- A 3 g lithium pouch cell hangs under a toy quadcopter's circuit board, in a closed plastic bay. This part fills the gap beneath it, so that the cell is supported and can't rattle.
- Gap from bay floor to cell: 1.5 mm.
- The cell may thicken by about 0.5 mm with age; the part must give way without pressing hard on it.
- Flat underside of the cell: 14.6 x 12.6 mm. Bay floor: 20.7 x 16.1 mm.
- It goes into the open bay by hand, before the cell, and must stay put. No curing glue.
- 200,000 a year.

The part has to be soft above all, so it is self-adhesive EVA foam, cut on a steel-rule die and stuck to the bay floor.

At 2 mm thick it is squeezed to 1.5 mm once the cell is in: 25 %, enough to keep contact. If the cell swells by 0.5 mm, the foam goes down to 1.0 mm, half its free height, and still isn't solid.

It measures 8 x 6 mm, about a quarter of the cell's flat underside. That keeps the total push on the pouch low and leaves the foam free to bulge sideways. It also lies well inside the bay floor, so it needs no careful placing. The 1 mm corner radii leave no sharp corners to lift.

The model, in FreeCAD:

```python
"""Foam pad."""

import FreeCAD as App
import Part
from FreeCAD import Vector

PAD_L, PAD_W, PAD_T = 8, 6, 2
CUT_CORNER = 1

pad = Part.makeBox(PAD_L, PAD_W, PAD_T, Vector(-PAD_L / 2, -PAD_W / 2, 0))
corners = [
    e for e in pad.Edges
    if abs(e.BoundBox.ZLength - PAD_T) < 0.01
]
pad = pad.makeFillet(CUT_CORNER, corners)

result = pad
Part.show(result)
```
